Two rollers hold a spinning conditioning ring on a wafer polisher's pad. The second must be adjustable for other ring sizes; this part carries it. Sizes in mm, from the axis of the clamping screw; x runs along the arm, away from its post.
- Arm: flat top, on which this part lies. An M8 screw with a washer 28 across clamps it. The post's axis is at x -84.
- Roller: hangs on an 8 mm axle, nut on top, at x 36, y 108 for the usual 127.5 ring. The ring touches it 21 below the arm's top.
- Adjustment: 40 further out along y, and a swing about the screw.
- The ring's wall is 17 from the roller's axis, and the ring lifts straight out.
- Blocked arm: 177 N at the roller, square to its line from the post. The part may turn on its screw but not bend.
- Wet with pH 10 slurry, and set by bare hands.
- 240 a year.

Slot and swing together give the adjustment, with one screw to slacken. The yoke is laser-cut from 6 mm 304 stainless, for the slurry, and polished.

The slot is 8.4 mm wide for the M8 screw and 40 mm between its end centres. It runs from the usual position back into the tail, so the yoke can only move outward, towards larger rings. A width of 25 mm leaves 8.3 mm on each side of it. Beyond the straight part, two arcs carry the bar over to the roller and narrow it to a tip of 8 mm radius, 9 mm clear of the ring's wall.

A blocked roller bends the yoke most at the screw: 177 N × 99 mm = 17.5 N m. On the slotted section's 601 mm³ that is 29 MPa. The ring also pushes 24 mm below the middle of the bar's thickness, which bends and twists the bar with 177 N × 24 mm = 4.2 N m. Taken wholly as bending across the thickness, on 100 mm³, that adds 43 MPa. Together they make 72 MPa, far below the 210 MPa or so at which 304 yields. The top outer edge is rounded by 1 mm for the hands that set it. Fingers close round the lower outer edge too, and left sharp from the laser it could cut them, so it is rounded by 0.5 mm.

CAD program (build123d, mm):

```python
"""Yoke."""

from build123d import *

ARM_T = 6
ARM_TIP_R = 8
AXLE_HOLE = 8.2
YOKE_W, YOKE_TAIL, YOKE_STRAIGHT, YOKE_TIP, YOKE_EDGE_R = 25, 40, 45, (36, 108), 1
YOKE_SLOT = 8.4
YOKE_LOW_EDGE_R = 0.5  # fingers close round this edge too
CUT = Mode.SUBTRACT


def yoke_outline():
    tip, half = Vector(YOKE_TIP), YOKE_W / 2

    def touch(side):
        """Where the arc that goes on from one straight edge meets the round tip."""
        start = Vector(side * half, YOKE_STRAIGHT)
        radius = ((tip - start).length ** 2 - ARM_TIP_R**2) / (2 * (tip.X - start.X + side * ARM_TIP_R))
        return tip + (start + Vector(radius, 0) - tip).normalized() * side * ARM_TIP_R

    with BuildSketch() as outline:
        with BuildLine():
            ThreePointArc((-half, -YOKE_TAIL), (0, -YOKE_TAIL - half), (half, -YOKE_TAIL))
            for side in (1, -1):
                Line((side * half, -YOKE_TAIL), (side * half, YOKE_STRAIGHT))
                edge = TangentArc((side * half, YOKE_STRAIGHT), touch(side), tangent=(0, 1))
            TangentArc(touch(-1), touch(1), tangent=edge % 1)
        make_face()
        with Locations((0, -YOKE_TAIL / 2)):
            SlotCenterToCenter(YOKE_TAIL, YOKE_SLOT, rotation=90, mode=CUT)
        with Locations(tip):
            Circle(AXLE_HOLE / 2, mode=CUT)
    return outline.sketch


with BuildPart() as yoke:
    extrude(yoke_outline(), ARM_T)
    fillet(yoke.faces().sort_by(Axis.Z)[-1].outer_wire().edges(), YOKE_EDGE_R)
    fillet(yoke.faces().sort_by(Axis.Z)[0].outer_wire().edges(), YOKE_LOW_EDGE_R)

result = yoke.part
```
